A heated plate hangs from, and is pressed up against, a fixed post by way of this one cross pin, which carries 14.1 kN and lets the plate rock 2° each way. The pin passes through 12 mm bores in the post's 24 mm tongue and in a lug on either side; round the pin the lugs' outer faces are at most 82 mm apart. It works beside metal at up to 235 °C, must come out sideways for service, and 300 are needed a year.

The tongue between two lugs puts the pin in double shear: 14,070 / (2 x 112 mm²) = 63 MPa. Bending loads it far harder. The pin flexes, so each lug bears mostly near its inner face. Taken over the first 12 mm of each lug, half the load acts 12 mm from the middle of its half of the tongue: 7,035 N x 12 mm / 168 mm³ = about 500 MPa. I turn it from 42CrMo4 bar, bought quenched and tempered, which yields at 900 MPa cold and at some 750 MPa at 235 °C, and black it against rust. Annealed bar is too soft and could stay bent.

At 11.95 mm it has 0.05 mm of play, so it slides in by hand and the plate can rock. A pin with a head would come out one way only. I keep it plain, with a groove near each end for a standard 9 mm E-clip, so it can be drawn out from either side.

The clips' inner faces are 84 mm apart and clear the lugs by about 2 mm in all, so they never clamp the joint. The pin is 92 mm long, which leaves nearly 3 mm of metal outside each groove. Its ends are chamfered 0.8 mm to find the bores.

The part in OpenSCAD (millimetres):

```openscad
// Joint pin.

$fn = 96;

JOINT_D = 12;
JOINT_PLAY = 0.05;
JOINT_L = 92;
JOINT_CHAMFER = 0.8;
CLIP_X = 42;
CLIP_D = 9;
CLIP_GROOVE = 1.15;

r = (JOINT_D - JOINT_PLAY) / 2;
groove = CLIP_X + CLIP_GROOVE;
end = JOINT_L / 2;
half = [
    [r, CLIP_X],
    [CLIP_D / 2, CLIP_X],
    [CLIP_D / 2, groove],
    [r, groove],
    [r, end - JOINT_CHAMFER],
    [r - JOINT_CHAMFER, end],
    [0, end]
];

rotate_extrude()
    polygon(concat(
        half,
        [for (i = [len(half) - 1 : -1 : 0]) [half[i][0], -half[i][1]]]
    ));
```
